A turbine's spear rod is moved 100 mm by a nut that turns in place, and this piece, which does not turn, joins the two. Measured outward from the rod's end face with the valve shut, the 40 mm rod has a socket of 28 mm bore and 44 mm depth, crossed by a 16 mm pin 18 mm inside the end; the nut's Tr32×6 thread, of 26 mm bore, lies from 316 to 370 mm; and a fixed stop face at 544 mm, in a 36 mm bore, must end the opening. The thrust is 12 kN from the water and up to 30 kN either way when the drive's clutch breaks away, the thread is greased, and 20 are needed a year.

The stop sets the length: 544 less the 100 mm stroke puts the far end 444 mm from the rod. I turn the piece from C45 bar and ream the pin's hole.

A plain 27.95 mm spigot, 42 mm long, enters the socket. It stays 2 mm off the socket's floor, and a 36 mm collar stands 0.5 mm off the rod's end, so the pin alone carries the thrust and fixes the position. The weakest section is across the pin's hole, where about 190 mm² remain: 30,000 / 190 = 158 MPa, which C45 bears.

The thread runs out to 384 mm. The nut grips it between 316 and 370 mm when shut and between 216 and 270 mm when open. Beyond it is a plain end of 24 mm, 60 mm long. It passes the nut's 26 mm bore, so the screw can be entered from the rod's side, as the collar requires.

CAD program (FreeCAD, mm):

```python
"""Spear screw."""

import math
import FreeCAD as App
import Part
from FreeCAD import Vector


def tan(angle):
    return math.tan(math.radians(angle))


COTTER_SOCKET_D, COTTER_SPIGOT_L, COTTER_GAP = 28, 42, 0.5  # the screw's plain spigot is held in the rod by the guide pin
CROSSHEAD_L = 36
CROSS_PIN_D = 16
SCREW_D, LEAD, SCREW_L, SCREW_RELIEF = 32, 6, 384, (8, 18)  # Tr32x6, ISO 2904
SCREW_END_D, SCREW_END_L = 24, 60  # butts on the thrust cap when the spear is open
THREAD_DEPTH = 3.5
THREAD_ROOT = 2.05
THREAD_FLANK = 15
THREAD_START = 15


def turned(profile):
    """Revolves corners (radius, z) about the z axis."""
    return Part.Face(outline(profile)).revolve(Vector(0, 0, 0), Vector(0, 0, 1), 360)


def outline(points):
    """A closed wire with corners (x, z)."""
    corners = [Vector(x, 0, z) for x, z in points]
    return Part.makePolygon(corners + corners[:1])


def shaft_profile(start, steps, edge):
    """From start through steps (diameter, end), chamfered at both ends."""
    first, (last, end) = steps[0][0], steps[-1]
    profile = [(0, start), (first / 2 - edge, start), (first / 2, start + edge)]
    for (d, z), (next_d, _) in zip(steps, steps[1:]):
        profile += [(d / 2, z), (next_d / 2, z)]
    return profile + [(last / 2, end - edge), (last / 2 - edge, end), (0, end)]


def thread_groove(root, start, turns):
    """The turns of a right-hand groove of LEAD, which opens outward from the radius root."""
    rise = THREAD_DEPTH + 0.5
    mouth = THREAD_ROOT / 2 + rise * tan(THREAD_FLANK)
    section = outline([(root, -THREAD_ROOT / 2), (root + rise, -mouth), (root + rise, mouth), (root, THREAD_ROOT / 2)])
    path = Part.Wire(Part.makeHelix(LEAD, LEAD, SCREW_D / 2).Edges)
    turn = path.makePipeShell([section], True, True)
    return [turn.translated(Vector(0, 0, start + k * LEAD)) for k in range(turns)]


def screw_profile():
    return shaft_profile(-COTTER_SPIGOT_L, [(COTTER_SOCKET_D - 0.05, COTTER_GAP), (SCREW_D + 4, SCREW_RELIEF[0]), (SCREW_D - 2 * THREAD_DEPTH - 0.2, SCREW_RELIEF[1]), (SCREW_D, SCREW_L),
                                            (SCREW_END_D, SCREW_L + SCREW_END_L)], 2)


screw = turned(screw_profile())
screw = screw.cut(Part.makeCylinder(CROSS_PIN_D / 2, 2 * SCREW_D, Vector(-SCREW_D, 0, -CROSSHEAD_L / 2), Vector(1, 0, 0)))
screw = screw.cut(thread_groove(SCREW_D / 2 - THREAD_DEPTH, THREAD_START, SCREW_L // LEAD - 1))

result = screw
Part.show(result)
```
